This part carries the charging socket and power button at the back of a 54 mm ball-shaped gadget. Positions are from the screen axis, seen from behind, y up.

- **USB-C socket,** upright, at (0, 10.5): four legs of 0.5 x 0.3 mm on a 4.8 x 4.3 mm grid, two locating pegs 7.5 mm apart. Plugging pushes with 20 N along the axis.
- **Switch** at (0, -2): four pins of 0.7 x 0.3 mm on a 6.5 x 4.5 mm grid.
- **Support:** two bosses in front, at (0, -8.6) and (0, 4.6), for 1.7 mm screws.
- **Passing by:** two posts, 4.5 mm across, at (±10.5, -2).
- **Power lead:** four wires, leaving to the left toward a connector at (-13.9, 7.6).
- **Room:** within 20 mm of the axis, and below it only down to y -17, where the floor over the gadget's foot lies.
- The part also holds the small input circuit: resistors, fuse and surge diode.

It works in a car at -10 to 60 °C. Make 20,000 a year.

Socket, switch and circuit share one FR4 board, etched and reflowed, 19 x 28 mm and 1 mm thick.

The socket lies 5.9 mm beyond the upper screw, and that lever decides the thickness. 20 N × 5.9 mm = 118 N mm acts on 16.9 mm of board beside the screw hole. That gives 118 × 6 / 16.9 = 42 MPa, a small part of what FR4 bears.

The posts bite into both long edges. Round notches of 2.4 mm radius clear them by about 0.15 mm, so they also locate the board before the screws go in.

One peg of the socket gets a close 0.65 mm hole; the other gets 1.0 mm, so the spacing can vary. Switch pins take 1.1 mm holes and are soldered after the reflow. The four wires are soldered through 0.6 mm holes at x -7.6, spaced 2.7 mm, on the side toward their connector.

The part in FreeCAD (millimetres):

```python
"""Socket board."""

import FreeCAD as App
import Part
from FreeCAD import Vector

PORT_Y = 10.5  # high on the back, so that the cable clears the dashboard
ROW_Y = -2  # the button and the two posts, which take the closing screws, stand in one row
CLOSING_X = 10.5
PLAY = 0.1  # a side
CLEAR_D = 2.1
BOARD_T = 1
SOCKET_BOARD, SOCKET_BOARD_Y = (19, 28, 2), 1.5
CLOSING_BOSS_D = 4.4
HOLDER_BOSS_Y = 6.6  # to each side of the row
USB_LEGS, USB_LEG_HOLE, USB_PEGS, USB_PEG_HOLE = (4.8, 4.3), 0.7, 7.5, 0.65
USB_SLOT_HOLE = 1  # the receptacle's second peg takes a slot of 1 x 0.58, which is drilled at its length
POWER_SOCKET_AT = (-13.9, 7.6)
WIRE_X = -7.6
WIRE_PITCH = 2.7
WIRE_HOLE = 0.6
SWITCH_PINS = (6.5, 4.5)
SWITCH_HOLE = 1.1
HOLDER_BOSSES = [(0, ROW_Y - HOLDER_BOSS_Y), (0, ROW_Y + HOLDER_BOSS_Y)]
WIRE_HOLES = [(WIRE_X, POWER_SOCKET_AT[1] + (k - 1.5) * WIRE_PITCH) for k in range(4)]


def drill(x, y, d):
    return Part.makeCylinder(d / 2, BOARD_T + 2, Vector(x, y, -1))


def four(y, pitch):
    return [(i * pitch[0] / 2, y + j * pitch[1] / 2) for i in (-1, 1) for j in (-1, 1)]


width, length, radius = SOCKET_BOARD
board = Part.makeBox(width, length, BOARD_T, Vector(-width / 2, SOCKET_BOARD_Y - length / 2, 0))
board = board.makeFillet(radius, [e for e in board.Edges if e.BoundBox.ZLength > BOARD_T / 2])

# the two posts locate it
post = drill(CLOSING_X, ROW_Y, CLOSING_BOSS_D + 4 * PLAY)
holes = [post, post.rotated(Vector(0, ROW_Y, 0), Vector(0, 0, 1), 180)]
holes += [drill(x, y, CLEAR_D) for x, y in HOLDER_BOSSES]
holes += [drill(x, y, USB_LEG_HOLE) for x, y in four(PORT_Y, USB_LEGS)]
holes.append(drill(-USB_PEGS / 2, PORT_Y, USB_PEG_HOLE))
holes.append(drill(USB_PEGS / 2, PORT_Y, USB_SLOT_HOLE))
holes += [drill(x, y, SWITCH_HOLE) for x, y in four(ROW_Y, SWITCH_PINS)]
holes += [drill(x, y, WIRE_HOLE) for x, y in WIRE_HOLES]

result = board.cut(holes)
Part.show(result)
```
